This upright wall stands across a toy car behind the cockpit and steadies the mast that carries the solar panel.

Heights are from the deck's top face, widths from the centreline. The deck is 3 mm thick and has two mortises at ±14 mm, each 7.92 mm wide and 2.92 mm fore and aft. The mast is a 3 mm plate on the centreline, standing fore and aft. It comes down from above with a 2.92 mm slot, open below, whose upper end is at 29 mm. The panel's platform has its underside at 54 mm. The side rails end against the wall's front face, between 19.5 and 22.5 mm out and 13 mm high, and their ends should be mostly hidden from behind.

If the 100 g car tips over, the panel takes 1 N at 58 mm, from the side or from behind. Assembly is by hand, without glue. Yearly need: 20,000.

Mast and wall are to brace each other, so they cross in half slots. This one is 2.92 mm wide and runs from the top edge down to 29 mm, where the mast's slot ends. The wall is 44.5 mm high, so 15.5 mm of slot grips the mast, and 9.5 mm stays free below the platform.

It is laser cut from 3 mm plywood to suit the deck's mortises. Two 8 mm tabs enter them with 0.08 mm of grip. A push of 1 N from the side makes 58 N mm, which the tabs, 28 mm apart, take as about 2 N each. From behind, the same moment bends two sections of 8 x 3 mm to 2.4 MPa.

The foot is 49.4 mm wide and covers the rails' ends, but for a sliver under 1 mm wide at their upper outer corners. The sides taper to 29 mm at the top, with corners rounded to 10 mm.

CAD program (FreeCAD, mm):

```python
"""Bulkhead, drawn lying flat: y is the height above the deck's top face, and z runs forward from the rear face."""

import FreeCAD as App
import Part
from FreeCAD import Vector

PLY = 3  # as gauged, 2.8 to 3.2, on the one sheet that also gives mast and deck: slot width and tab height follow it, tab width stays
FIT = 0.08  # slots are this much tighter than what they grip
SLOT = PLY - FIT
LEAD_IN = 0.4  # on tab ends and slot mouths
BULKHEAD_H = 44.5
BULKHEAD = [(24.7, 0), (14.6, BULKHEAD_H)]
BULKHEAD_R = 10
BULKHEAD_TAB, BULKHEAD_TAB_X = 8, 14
MAST_LAP = 29
SIDES = (1, -1)  # left, right


def outline(corners):
    """A flat piece, PLY thick, through corners (x, y)."""
    points = [Vector(x, y, 0) for x, y in corners]
    return Part.Face(Part.makePolygon(points + points[:1])).extrude(Vector(0, 0, PLY))


def both_sides(half):
    """The corners of a half outline, followed by their mirror images across x = 0."""
    return [*half, *((-x, y) for x, y in reversed(half))]


def tab(width, reach=PLY):
    """A tab that stands out along +y, with its corners led in."""
    return outline(both_sides([(width / 2, 0), (width / 2, reach - LEAD_IN), (width / 2 - LEAD_IN, reach)]))


def half_slot(width, depth):
    """A slot from its floor at the origin to its led-in mouth at y = depth."""
    mouth = width / 2 + LEAD_IN
    return outline(both_sides([(width / 2, 0), (width / 2, depth - LEAD_IN), (mouth, depth), (mouth, depth + PLY)]))


bulkhead = outline(both_sides(BULKHEAD))
top_corners = [
    e for e in bulkhead.Edges
    if e.BoundBox.ZLength > PLY / 2 and e.CenterOfMass.y > BULKHEAD_H - 0.01
]
bulkhead = bulkhead.makeFillet(BULKHEAD_R, top_corners)

tabs = [
    tab(BULKHEAD_TAB).rotated(Vector(0, 0, 0), Vector(0, 0, 1), 180).translated(Vector(side * BULKHEAD_TAB_X, 0, 0))
    for side in SIDES
]
bulkhead = bulkhead.fuse(tabs)
bulkhead = bulkhead.cut(half_slot(SLOT, BULKHEAD_H - MAST_LAP).translated(Vector(0, MAST_LAP, 0)))

result = bulkhead.removeSplitter()
Part.show(result)
```
